Six shallow water tanks lie under the floor of a submersible's cabin. Each is a folded trough that needs closing at both ends.

- Inside of the trough, measured from the floor's underside: 677 mm wide down to 79 mm, then sloping in to a flat bottom 399 mm wide at 183.5 mm. The bends are 10.5 mm inside. The sheet is 3 mm stainless steel.
- The floor plate closes the top.
- Neighbouring tanks are linked by hose through a short pipe, 22 mm outside and 18 mm inside, on the middle line.
- Two of the ends carry a 60 mm round drain boss instead, centred 3 mm higher.
- Water can stand 1.2 m above the tank's bottom, in a vent hose.
- Sea water inside. Twelve a year.

The end is a flat plate cut to the trough's inside, so that it slips in flush and is welded round its edge. I use the trough's own 316 sheet, 3 mm: equal thicknesses weld with little distortion. Sea water that stands still pits 316, first in crevices and at the welds, so after each use with sea water the tanks must be filled with fresh water and drained, twice over.

Pressure is small. With 1.2 m of water, 0.012 MPa acts on a height of 183.5 mm; taken as a strip held at top and bottom, that gives 0.75 × 0.012 × (183.5 / 3)² = 34 MPa.

The single hole is 18 mm, the bore of the link pipe, which is welded on over it. It sits 130 mm below the floor. Lower would drain better, but the same plate must also take the 60 mm boss, and its weld needs room above the tank's bottom. The price is about 44 mm of water that neither the link nor the drain can draw off.

One profile serves all twelve places.

The part in build123d (millimetres):

```python
"""Ballast tank end. x runs from the middle line and y up from the hull's axis, so the floor's underside is at y = -560."""

from math import copysign
from build123d import *

UP, DOWN, FORE, AFT, RIGHT, LEFT = (Vector(v) for v in ((0, 0, 1), (0, 0, -1), (0, 1, 0), (0, -1, 0), (1, 0, 0), (-1, 0, 0)))
FLOOR_Z = -560
TROUGH_T = 3
SPIGOT_Z = -690
TANK_SPIGOT = (22, 18, 20)
TROUGH = [(-340, FLOOR_Z), (-340, -640, 12), (-200, -745, 12), (200, -745, 12), (340, -640, 12), (340, FLOOR_Z)]


def outline(points):
    """A face through (x, y) corners; a third number rounds that corner."""
    face = Face(Wire.make_polygon([p[:2] for p in points]))
    for x, y, *radius in points:
        if radius:
            face = face.fillet_2d(radius[0], [face.vertices().sort_by_distance((x, y, 0))[0]])
    return face if face.normal_at().Z > 0 else -face


def beside(points, by):
    """The open line through points, moved to its left, with its corner radii kept concentric."""
    ways = [(Vector(*b[:2]) - Vector(*a[:2])).normalized() for a, b in zip(points, points[1:])]
    moved = []
    for p, a, b in zip(points, [ways[0], *ways], [*ways, ways[-1]]):
        q = Vector(*p[:2]) + UP.cross(a + b) * (by / (1 + a.dot(b)))
        moved.append((q.X, q.Y, *(r - by * copysign(1, a.cross(b).Z) for r in p[2:])))
    return moved


def cut_rounds(diameter, points):
    with Locations(*points):
        Circle(diameter / 2, mode=Mode.SUBTRACT)


def plate(corners, thickness, *rounds):
    """A flat piece; each of rounds is a diameter and its centres."""
    with BuildPart() as part:
        with BuildSketch():
            add(outline(corners))
            for diameter, points in rounds:
                cut_rounds(diameter, points)
        extrude(amount=thickness)
    return part.part


result = plate(beside(TROUGH, TROUGH_T / 2), TROUGH_T, (TANK_SPIGOT[1], [(0, SPIGOT_Z)]))
```
